In a prosthetic wrist the hand's electrical plug stands still on the axis while a hollow coupling turns round it. Design the fixed post between plug and gear plate.

All positions are from the wrist face. The plug screws in with an M4 × 0.5 thread, 7 to 15 mm deep, and has six leads that must come out at the back. A ball bearing, 6 mm bore and 5 mm wide, sits at 7 to 12 mm and supports the coupling, whose 7.2 mm bore runs back to 27 mm. The aluminium gear plate offers a 7 mm bore from 28 to 36.5 mm, and may have a recess up to 10 mm across in its rear face.

When the wrist holds 5 N m, the bearing pushes sideways with 463 N. Pulling off the hand tugs the plug outward. We build 40 a year.

The post is a cantilever, so its diameter takes what the coupling leaves: 6.8 mm in a 7.2 mm bore. The leads get a 3.5 mm bore behind the thread. At the plate the bending stress is 463 × 18.5 / 28.7 = 298 MPa. Soft 303 stainless would yield, so this needs cold-drawn bar, and the 5 N m hold is to be tested. The tip bends by about 0.05 mm, inside the 0.2 mm gap.

It is turned in one piece and drilled through. The bearing's 6 mm journal leaves 1 mm of wall over the M4 thread. The plate seat is 7.03 mm for a firm press fit, and both seats are ground. A flange of 9.5 × 0.8 mm lies in the plate's rear recess, so a tug on the plug pulls it against metal and doesn't rely on the press fit. The bore flares at the back so that its edge can't cut the leads.

The part in build123d (millimetres):

```python
"""Stem."""

from build123d import *

NOSE_BEARING = (6, 8.2, 13, 5)
NOSE_BEARING_Z = 7
FLOOR_Z = 36.5
PLATE_BOSS_Z = 28
STEM_D, STEM_BORE, STEM_SEAT_D, STEM_FLANGE_D, STEM_FLANGE_T = 6.8, 3.5, 7, 9.5, 0.8
PLUG_THREAD = 4
FIRM_PRESS = 0.03


def stepped(start, *steps, edge=0.2, bore=False):
    """The (r, z) contour of a turned face from steps of (diameter, z at its end). Outer corners are chamfered; a low step is a taper."""
    points, side = [], -1 if bore else 1
    for k, (d, end) in enumerate(steps):
        for j, z, inward in ((k - 1, start, 1), (k + 1, end, -1)):
            rise = side * (d - steps[j][0]) / 2 if 0 <= j < len(steps) else d
            cut = min(edge, 0.4 * rise)
            if cut <= 0 or rise < 0.25:
                points.append((d / 2, z + 0.3 * inward * (cut > 0)))
            else:
                points += [(d / 2 - side * cut, z), (d / 2, z + cut * inward)][::inward]
        start = end
    return points


def half_section(outside, inside=None):
    inside = inside or [(0, outside[0][1]), (0, outside[-1][1])]
    return Face(Wire.make_polygon([(r, 0, z) for r, z in (*outside, *inside[::-1])]))


NOSE_END = NOSE_BEARING_Z + NOSE_BEARING[3]
STEM_STEPS = [(NOSE_BEARING[0], NOSE_END), (STEM_D, PLATE_BOSS_Z), (STEM_SEAT_D + FIRM_PRESS, FLOOR_Z - STEM_FLANGE_T), (STEM_FLANGE_D, FLOOR_Z)]
PLUG_END = NOSE_BEARING_Z + 2 * PLUG_THREAD
STEM = (stepped(NOSE_BEARING_Z, *STEM_STEPS),
        [(PLUG_THREAD / 2, NOSE_BEARING_Z), (PLUG_THREAD / 2, PLUG_END + 1), (STEM_BORE / 2, PLUG_END + 1), (STEM_BORE / 2, FLOOR_Z - 1.3), (STEM_BORE / 2 + 1.3, FLOOR_Z)])

with BuildPart() as part:
    revolve(half_section(*STEM), Axis.Z)

result = part.part
```
